- Sits on a small motor in a toy quadcopter and drives a rotor's gear wheel at about a quarter of its speed.
- Motor shaft: plain round steel, 1.0 mm. It points down from the motor's face at z = 16.2 mm to z = 12.2 mm (ground z = 0). The pinion is pushed on from below and must not slip.
- Wheel: acetal, 49 teeth, module 0.3, 20°, no profile shift, 9.27 mm away, teeth from z = 13.2 to 15.0 mm. It floats 0.15 mm up and 0.3 mm down.
- It passes a fixed hole 5.2 mm wide at z = 15.1 to 16.0 mm.
- 40,400 rpm at most; 1.5 mN m stalled.
- Number needed: 200,000 a year.

Twelve teeth give 49/12 = 4.08. Unshifted, 12 teeth at 20° would be undercut, which needs a shift of (17 − 12)/17 = 0.29. I use 0.3, which also fills the centre distance: 9.15 + 0.09 leaves 0.03 mm of play.

PA6 is tough and runs well on acetal. At stall a tooth carries 1.5 / 1.8 = 0.83 N, about 5 MPa over the shared 1.8 mm.

The pinion is 3 mm long, from z = 12.6 to 15.6, so it overlaps the wheel by 0.6 mm at each end and covers its float. At 4.4 mm across it clears the hole.

A tight round bore this small would vary too much in force. Three flats stand 0.05 mm inside the shaft's surface, and the shaft crushes them as it goes in. A cone at the upper end leads it in. Teeth and bore are moulded in the same half, so they stay concentric.

CAD program (FreeCAD, mm):

```python
"""Pinion. Its lower end is at z = 0 here, which is 12.6 mm above the ground in the drone."""

import math
import FreeCAD as App
import Part
from FreeCAD import Vector

MODULE, PRESSURE_ANGLE, DEDENDUM, BACKLASH = 0.3, 20, 1.4, 0.06
PINION_TEETH = 12
PINION_SHIFT = 0.3
PINION_FACE = 3
PINION_PRESS = 0.02
PINION_FLATS, PINION_CRUSH = 3, 0.1  # flats in its bore, which the motor's plain shaft crushes
MOTOR_SHAFT_D = 1


def lean(height, degrees):
    return height * math.tan(math.radians(degrees))


def post(d, z, draft):
    """A round post or core pin, d across at its first z, that narrows toward its second."""
    height = abs(z[1] - z[0])
    return Part.makeCone(d / 2, d / 2 - lean(height, draft), height, Vector(0, 0, z[0]), Vector(0, 0, z[1] - z[0]))


def spur_outline(teeth, shift):
    """Involute teeth, each thinned by half the backlash; the first lies on +x."""
    alpha, pitch_r = math.radians(PRESSURE_ANGLE), MODULE * teeth / 2
    base, tip, root = pitch_r * math.cos(alpha), pitch_r + MODULE * (1 + shift), pitch_r - MODULE * (DEDENDUM - shift)
    thickness = MODULE * (math.pi / 2 + 2 * shift * math.tan(alpha)) - BACKLASH / 2

    def flank(r, tooth, way):
        roll = math.acos(min(base / r, 1))
        angle = 2 * math.pi * tooth / teeth + way * (thickness / (2 * pitch_r) + math.tan(alpha) - alpha - math.tan(roll) + roll)
        return Vector(r * math.cos(angle), r * math.sin(angle), 0)

    start = max(base, root)
    middle = (start + tip) / 2
    edges = []
    for tooth in range(teeth):
        if root < base:
            edges.append(Part.LineSegment(flank(root, tooth, -1), flank(base, tooth, -1)).toShape())
        edges.append(Part.Arc(*(flank(r, tooth, -1) for r in (start, middle, tip))).toShape())
        edges.append(Part.LineSegment(flank(tip, tooth, -1), flank(tip, tooth, 1)).toShape())
        edges.append(Part.Arc(*(flank(r, tooth, 1) for r in (tip, middle, start))).toShape())
        if root < base:
            edges.append(Part.LineSegment(flank(base, tooth, 1), flank(root, tooth, 1)).toShape())
        edges.append(Part.LineSegment(flank(root, tooth, 1), flank(root, tooth + 1, -1)).toShape())
    return Part.Face(Part.Wire(edges))


def make_pinion():
    pinion = spur_outline(PINION_TEETH, PINION_SHIFT).extrude(Vector(0, 0, PINION_FACE))
    corner_r = (MOTOR_SHAFT_D - PINION_CRUSH) / 2 / math.cos(math.pi / PINION_FLATS)
    angles = [2 * math.pi * i / PINION_FLATS for i in range(PINION_FLATS)]
    corners = [Vector(corner_r * math.cos(a), corner_r * math.sin(a), 0) for a in angles]
    flats = Part.Face(Part.makePolygon(corners + corners[:1])).extrude(Vector(0, 0, PINION_FACE))
    bore = Part.makeCylinder((MOTOR_SHAFT_D - PINION_PRESS) / 2, PINION_FACE).common(flats)
    pinion = pinion.cut(bore)
    return pinion.cut(post(MOTOR_SHAFT_D + 0.3, (PINION_FACE, PINION_FACE - 0.4), draft=30))


result = make_pinion()
Part.show(result)
```
